- Floor and bearing frame of a self-driving cat toy, 100,000 a year. Datum: floor under the centre; x rearward, y right, z up (mm).
- Dome: bore 71.5 at z 5.5; Ø3.3 bosses end at z 22, radius 30.7, at 23°, 130°, −125°, for 1.7 screws from below. Two ribs over each axle's outer end, |x| 0.8–1.7, |y| 31 outward, underside z 15.2, are its stop in a fall.
- Wheels Ø24, |y| 25–29; gears Ø15.6, |y| 22.2–25; hubs |y| 21.9–29.5. Fixed Ø2 axles: x 0, z 12, |y| 17.4–35.2; 50 N on one.
- Ø2 shafts: gear shaft x 4, z 21.2; backstop x 15, z 11.5, y 21.2–25.8.
- Gear frame: shuts the slots of gear shaft and backstop from above; underside z 18.9, Ø2.05 holes (−7.8, ±13.4); lugs z 28.8, 2 mm screws (−14.5, −12.2), (14.5, 5.8).
- Three AAA cells along x, pitch 10.8, z 12.1; contacts |x| 24.3, 3.2 wide tags upward.
- Cover below: two 6 mm rear tabs, y ±5.2; M2 insert Ø3 × 4, x −29.6.
- Switch 12.7 × 6.6 × 6.4 at (18.5, −21.15), knob down.
- Mass centre 0.6 behind axles. Floors with 2 mm steps and hair.

One part has to hold both axles and the gear shaft in line, so bay, bearings and screw pillars are a single ABS moulding with a 1.5 mm floor and 1.3 mm bay walls.

The wheel load pushes the axles upward. Each axle therefore lies under two closed bridges, and the room below them is open through the floor, so the mould needs no slide. The hooks over the switch are formed the same way. The lightly loaded gear shaft and backstop drop into open 2.2 mm slots from above. In a fall the outer bridges rise 0.2 mm and land on the dome's ribs, as the narrow strip of floor outside each wheel would not bear the 50 N alone.

With the mass just behind the axles, one rear skid touches the floor. Two front skids hang 3 mm up, clear of a 2 mm step, and all tips are 45° ramps. Troughs of 8.4 mm inner radius under the wheel gears keep hair out and stay inside the tyres' radius.

Lips in the bay hold the contacts against the end walls. The pillars have a raised, tapered rim that centres the dome's bosses.

The part in CadQuery (millimetres):

```python
"""Chassis. The floor, with the battery bay, the shafts' bearings, the skids and the screw pillars"""

from math import cos, radians, sin, sqrt, tan
import cadquery as cq

DRAFT = 0.5  # degrees, on ribs and hidden walls
WALL, THIN_WALL, RIB, ROOT_R = 1.5, 1.2, 1, 0.4
SIDES = (-1, 1)
SKIRT_DRAFT = 2
MODULE = 0.5
MOTOR_TEETH = 8
GEAR_TEETH = 32
CENTRES = MODULE * (MOTOR_TEETH + GEAR_TEETH) / 2
SHAFT_D = 2
SEATED_D = 2.1
RUNNING_D = 2.2
LEAD_IN = 0.3
WHEEL_D = 24
AXLE_Z, CROSS_X = WHEEL_D / 2, 4
RISE = sqrt(CENTRES**2 - CROSS_X**2)
CROSS_Z, MOTOR_Z = AXLE_Z + RISE, AXLE_Z + 2 * RISE
BEARING_Y = (15.9, 17.4)
THRUST_Y = (20.3, 21.85)
INNER_BRIDGE_Y = (17.3, 19)
CRADLE_END_Y = 29.8
OUTER_BRIDGE_Y = (31, 33.5)
BACKSTOP_X = 15
BACKSTOP_Z = 11.5
BACKSTOP_Y = (22.6, 24.4)
BACKSTOP_H = 1.8
BACKSTOP_PLAY = 0.2
CHASSIS_D, FLOOR_Z = 71.1, (5.5, 7)
BAY_X, BAY_Y, ROOF_Z, BAY_WALL = 24.9, 16.4, (17.6, 18.9), 1.3
CELL_PITCH = 10.8
WHEEL_SLOT_X, WHEEL_SLOT_Y, GUARD_R = 11.9, (24.5, CRADLE_END_Y), 8.4
SADDLE_W, SADDLE_TOP, BRIDGE_W = 5.2, CROSS_Z + SHAFT_D / 2 + 0.1, 4.4
OUTER_BRIDGE_TOP = 15
SKID_X, SKID_Y, SKID_D, SKID_TIP_R, SKID_LIFT = 31, 7.6, 8, 1.5, 3  # the front pair's lift is the highest step that the toy drives over
PILLAR_R, PILLAR_ANGLES, PILLAR_D, PILLAR_TOP, PILLAR_RIM, PILLAR_BORE = 30.7, (23, 130, -125), 6.4, 22, 1, 3.9
SHELL_SCREW_D = 1.7
SHELL_BOSS_D = 3.3
PILOT_D = 1.6
CLEAR_D = 2.2
BOSS_D = 4.2
COVER_T = 1.3
COVER_GAP = 0.2
TAB_Y = 5.2
TAB_W = 6
TAB_T = 1.3
EAR_X, EAR_D, EAR_TOP, INSERT_D, INSERT_L = -29.6, 6.8, 8.3, 3, 4
CONTACT_X = 24.3
CONTACT_Z = (8.8, ROOF_Z[0])
LIP_T = 1.15
TAG_W = 3.2
SWITCH_AT, SWITCH_SIZE, SWITCH_TRAVEL = (18.5, -21.15), (12.7, 6.6, 6.4), 2.2
KNOB = 3.8
HOOK_W, HOOK_T, HOOK_BARB, HOOK_NOSE = 4.5, 0.9, 0.4, 1.4
FRAME_SCREWS = ((-14.5, -12.2), (14.5, 5.8))
DOWEL_X, DOWEL_Y, DOWEL_D, DOWEL_L = -7.8, 13.4, 2, 2.4


def polar(r, angle):
    return r * cos(radians(angle)), r * sin(radians(angle))


def both(side, span):
    """A span from the middle outward, on that side."""
    return side * span[0], side * span[1]


def about(middle, width):
    return middle - width / 2, middle + width / 2


def pad(x, y, z, draft=DRAFT, on="XY"):
    """A block with that outline at z[0], which narrows by the draft toward z[1]."""
    width, depth, height = abs(x[1] - x[0]), abs(y[1] - y[0]), z[1] - z[0]
    foot = cq.Workplane(on).workplane(offset=z[0]).center(sum(x) / 2, sum(y) / 2).rect(width, depth)
    if height > 0:
        return foot.extrude(height, taper=draft)
    narrowing = 2 * abs(height) * tan(radians(draft))
    return foot.workplane(offset=height).rect(width - narrowing, depth - narrowing).loft(ruled=True)


def post(at, d, z, draft=DRAFT):
    """A round post or hole of diameter d at z[0], which narrows by the draft toward z[1]."""
    end_r = d / 2 - abs(z[1] - z[0]) * tan(radians(draft))
    return (
        cq.Workplane("XZ", origin=(*at, 0))
        .polyline([(0, z[0]), (d / 2, z[0]), (end_r, z[1]), (0, z[1])])
        .close()
        .revolve(360, (0, 0, 0), (0, 1, 0))
    )


def across(x, z, r, y):
    """A cylinder along y."""
    return cq.Workplane("XZ", origin=(x, max(y), z)).circle(r).extrude(abs(y[1] - y[0]))


def saddle(x, z, d, y, top):
    """An open slot for a 2 mm shaft along y, with a lead-in at its mouth."""
    r = d / 2
    return (
        cq.Workplane("XZ", origin=(0, max(y), 0))
        .moveTo(x - r, z)
        .threePointArc((x, z - r), (x + r, z))
        .lineTo(x + r + 0.03, top - 0.5)
        .lineTo(x + r + LEAD_IN, top)
        .lineTo(x - r - LEAD_IN, top)
        .lineTo(x - r - 0.03, top - 0.5)
        .close()
        .extrude(abs(y[1] - y[0]))
    )


PILLARS = [polar(PILLAR_R, angle) for angle in PILLAR_ANGLES]
SWITCH = cq.Plane((*SWITCH_AT, 0), (-1, 0, 0), (0, 0, 1))
HOOK_Z = FLOOR_Z[1] + SWITCH_SIZE[2] + 0.1
EAR = (EAR_X, 0)
SKIDS = [((SKID_X, 0), 0), *(((-SKID_X, side * SKID_Y), SKID_LIFT) for side in SIDES)]  # place, and height of the tip
BACKSTOP_SADDLES = (BACKSTOP_Y[0] - BACKSTOP_PLAY - THIN_WALL, BACKSTOP_Y[0] - BACKSTOP_PLAY), (BACKSTOP_Y[1] + BACKSTOP_PLAY, BACKSTOP_Y[1] + BACKSTOP_PLAY + THIN_WALL)


def ear_outline(d, z, start):
    """The round-ended tongue at the cover's screw, from x = start."""
    return (
        cq.Workplane("XY", origin=(*EAR, z))
        .moveTo(0, -d / 2)
        .lineTo(start - EAR_X, -d / 2)
        .lineTo(start - EAR_X, d / 2)
        .lineTo(0, d / 2)
        .threePointArc((-d / 2, 0), (0, -d / 2))
        .close()
    )


def skid(at, tip_z, inset=0):
    """A stub whose rounded tip is a 45 degree ramp from every side, moved in by inset."""
    r, top = SKID_D / 2 - inset, FLOOR_Z[inset > 0]
    point = tip_z - SKID_TIP_R * (sqrt(2) - 1) + inset * sqrt(2)
    flank = [(r, point + r), (r + 0.1, top)] if point + r < FLOOR_Z[0] else [(top - point, top)]
    tip_r = SKID_TIP_R - inset / 2
    centre = point + tip_r * sqrt(2)
    half = (
        cq.Workplane("XZ", origin=(*at, 0))
        .moveTo(0, centre - tip_r)
        .threePointArc(
            (tip_r * sin(radians(22.5)), centre - tip_r * cos(radians(22.5))),
            (tip_r / sqrt(2), centre - tip_r / sqrt(2)),
        )
    )
    for x, z in flank:
        half = half.lineTo(x, z)
    return half.lineTo(0, top).close().revolve(360, (0, 0, 0), (0, 1, 0))


def axle_tunnel(side, span):
    """The room under a bridge over the axle. It is open through the floor, so that the mould needs no slide."""
    y = both(side, (span[0], span[1] + LEAD_IN))
    r, drop, depth = SEATED_D / 2 + LEAD_IN, AXLE_Z - FLOOR_Z[0] + 1, 2.5 * LEAD_IN
    inset = depth * tan(radians(25))
    end_r, end_drop = r - inset, drop - inset
    lead_in = (  # the axle's lead-in
        cq.Workplane("XZ", origin=(0, y[1], AXLE_Z))
        .moveTo(-r, -drop)
        .lineTo(r, -drop)
        .lineTo(r, 0)
        .threePointArc((0, r), (-r, 0))
        .close()
        .workplane(offset=side * depth)
        .moveTo(-end_r, -end_drop)
        .lineTo(end_r, -end_drop)
        .lineTo(end_r, 0)
        .threePointArc((0, end_r), (-end_r, 0))
        .close()
        .loft(ruled=True)
    )
    return (
        pad(about(0, SEATED_D), y, (AXLE_Z, FLOOR_Z[0] - 1), -DRAFT)
        .union(across(0, AXLE_Z, SEATED_D / 2, y))
        .union(lead_in)
    )


def hook_window(side):
    """The room under the barb of one of the switch's hooks, which is open through the floor."""
    face = SWITCH_SIZE[0] / 2 + 0.1
    return pad(both(side, (face - 1, face)), about(0, HOOK_W + 0.2), (HOOK_Z, FLOOR_Z[0] - 1), -DRAFT, SWITCH)


under, top = FLOOR_Z
wall_x, wall_y = BAY_X + BAY_WALL, BAY_Y + BAY_WALL
chassis = post((0, 0), CHASSIS_D, FLOOR_Z, SKIRT_DRAFT)
chassis = chassis.union(pad((-wall_x, wall_x), (-wall_y, wall_y), (top, ROOF_Z[1])))
for at in PILLARS:
    chassis = chassis.union(post(at, PILLAR_D, (top, PILLAR_TOP + PILLAR_RIM)))
# The feet of the walls and pillars, without the floor's rim
chassis = chassis.faces("|Z").faces(">Z[1]").edges().filter(lambda edge: edge.Length() < CHASSIS_D).fillet(ROOT_R)
for side, at in zip(SIDES, FRAME_SCREWS):
    chassis = chassis.union(post(at, BOSS_D + 0.6, (ROOF_Z[1], MOTOR_Z - WALL)))
    chassis = chassis.edges(cq.selectors.NearestToPointSelector((*at, ROOF_Z[1]))).fillet(ROOT_R)
    chassis = chassis.cut(post(at, PILOT_D + 0.05, (MOTOR_Z - WALL, ROOF_Z[1])))
    chassis = chassis.cut(post(at, CLEAR_D, (MOTOR_Z - WALL, MOTOR_Z - WALL - 0.5), 30))
    dowel = post((DOWEL_X, side * DOWEL_Y), DOWEL_D, (ROOF_Z[1], ROOF_Z[1] + DOWEL_L))
    chassis = chassis.union(dowel.edges(">Z").chamfer(0.5))
for side in SIDES:
    # A trough under each wheel gear keeps hair out of the teeth.
    guard = across(0, AXLE_Z, GUARD_R + THIN_WALL, both(side, (THRUST_Y[0], WHEEL_SLOT_Y[0])))
    guard = guard.intersect(pad(about(0, CHASSIS_D), about(0, CHASSIS_D), (0, under), 0))
    chassis = chassis.union(guard)
    chassis = chassis.cut(across(0, AXLE_Z, GUARD_R, both(side, (THRUST_Y[1], WHEEL_SLOT_Y[0]))))
    chassis = chassis.cut(pad(about(0, 2 * WHEEL_SLOT_X), both(side, WHEEL_SLOT_Y), FLOOR_Z, 0))
    # The axle is pushed in from the side, over two cradles and under two bridges that bear the toy's weight; the shell's skirt keeps it in.
    for y in (THRUST_Y, (CRADLE_END_Y, OUTER_BRIDGE_Y[0] + 0.2)):
        chassis = chassis.union(pad(about(0, BRIDGE_W - 0.2), both(side, y), (top, AXLE_Z)))
        chassis = chassis.cut(across(0, AXLE_Z, SEATED_D / 2, both(side, y)))
    for y, height, corner in ((INNER_BRIDGE_Y, AXLE_Z + BRIDGE_W / 2, 1.9), (OUTER_BRIDGE_Y, OUTER_BRIDGE_TOP, ROOT_R)):
        bridge = pad(about(0, BRIDGE_W), both(side, y), (top, height)).faces(">Z").edges("|Y").fillet(corner)
        chassis = chassis.union(bridge).cut(axle_tunnel(side, y))
    chassis = chassis.union(pad(about(CROSS_X, SADDLE_W), both(side, BEARING_Y), (ROOF_Z[1], SADDLE_TOP)))
    chassis = chassis.cut(saddle(CROSS_X, CROSS_Z, RUNNING_D, both(side, BEARING_Y), SADDLE_TOP))
for y in BACKSTOP_SADDLES:
    chassis = chassis.union(pad(about(BACKSTOP_X, BRIDGE_W), y, (top, BACKSTOP_Z + BACKSTOP_H)))
    chassis = chassis.cut(saddle(BACKSTOP_X, BACKSTOP_Z, RUNNING_D, y, BACKSTOP_Z + BACKSTOP_H))
# The toy rests on the rear skid, on the centre line; the front pair only catches it when it pitches forward.
for at, tip_z in SKIDS:
    chassis = chassis.union(skid(at, tip_z)).cut(skid(at, tip_z, WALL))
# Tower for the cover's ear, with a boss for its M2 insert
chassis = chassis.union(ear_outline(EAR_D + 2 * COVER_GAP + 2 * THIN_WALL, top, -BAY_X - 0.5).extrude(EAR_TOP + WALL - top))
chassis = chassis.union(post(EAR, 2 * INSERT_D + 0.1, (EAR_TOP + WALL, EAR_TOP + INSERT_L + 1)))
chassis = chassis.cut(post(EAR, INSERT_D, (EAR_TOP, EAR_TOP + INSERT_L + 1)))
chassis = chassis.cut(pad((-BAY_X, BAY_X), (-BAY_Y, BAY_Y), (under, ROOF_Z[0])))
chassis = chassis.cut(ear_outline(EAR_D + 2 * COVER_GAP, under, 0.5 - BAY_X).extrude(EAR_TOP - under))
for side in SIDES:
    tab_y = about(side * TAB_Y, TAB_W + 2 * COVER_GAP)
    chassis = chassis.cut(pad((BAY_X - 0.5, wall_x), tab_y, (under, top + TAB_T + 0.25), 0))
    chassis = chassis.cut(pad((wall_x, wall_x + 2 * ROOT_R), tab_y, (top, top + TAB_T), 0))
    chassis = chassis.union(pad(about(0, 30), about(side * CELL_PITCH / 2, RIB), (ROOF_Z[0], ROOF_Z[0] - 2.5)))
    # Lips hold the contacts against the end wall, and keep a reversed cell off them; each contact's tag passes through the roof.
    lip, stem = both(side, (CONTACT_X - LIP_T, CONTACT_X)), both(side, (CONTACT_X - 0.5, BAY_X + 0.3))
    chassis = chassis.union(pad(lip, about(-side * CELL_PITCH / 2, 3.2), (ROOF_Z[0], CONTACT_Z[0])))
    chassis = chassis.union(pad(stem, about(-side * CELL_PITCH / 2, RIB + 0.1), (ROOF_Z[0], CONTACT_Z[0])))
    for hand in SIDES:
        chassis = chassis.union(pad(lip, both(hand, (BAY_Y - 2, BAY_Y + 0.3)), (ROOF_Z[0], under + COVER_T)))
        chassis = chassis.union(pad(stem, both(hand, (1.5 * CELL_PITCH - 0.55, BAY_Y + 0.3)), (ROOF_Z[0], under + COVER_T)))
    for y in (-CELL_PITCH, CELL_PITCH / 2):
        chassis = chassis.cut(pad(both(side, (CONTACT_X - 0.5, BAY_X - 0.1)), about(side * y, TAG_W + 0.4), ROOF_Z, 0))
for at in PILLARS:
    chassis = chassis.cut(post(at, PILLAR_BORE, (under, PILLAR_TOP - WALL)))
    chassis = chassis.cut(post(at, SHELL_SCREW_D + 0.2, (PILLAR_TOP - WALL, PILLAR_TOP), 0))
    chassis = chassis.cut(post(at, SHELL_BOSS_D + 0.15, (PILLAR_TOP, PILLAR_TOP + PILLAR_RIM), -18))  # centres the shell's boss
# The SS12D10 switch snaps in between the bay's wall, a low wall and two hooks.
length, width, _ = SWITCH_SIZE
face = length / 2 + 0.1
chassis = chassis.cut(pad(about(0, 2 * face), about(0, width + 0.2), (top, top + 1), 0, SWITCH))
chassis = chassis.union(pad(about(0, length - 4), (width / 2 + 0.1, width / 2 + 0.1 + THIN_WALL), (top, top + 3), on=SWITCH))
chassis = chassis.cut(pad(about(0, KNOB + SWITCH_TRAVEL + 0.8), about(0, KNOB + 0.6), FLOOR_Z, 0, SWITCH))
for side in SIDES:
    hook = (
        cq.Workplane(cq.Plane(SWITCH.origin, SWITCH.xDir * side, SWITCH.yDir * -side))
        .polyline([
            (face, top), (face + HOOK_T + 0.15, top), (face + HOOK_T, HOOK_Z + HOOK_NOSE), (face + 0.2, HOOK_Z + HOOK_NOSE),
            (length / 2 - HOOK_BARB, HOOK_Z + LEAD_IN), (length / 2 - HOOK_BARB, HOOK_Z), (face, HOOK_Z),
        ])
        .close()
        .extrude(HOOK_W / 2, both=True)
    )
    chassis = chassis.union(hook).cut(hook_window(side))

result = chassis
```
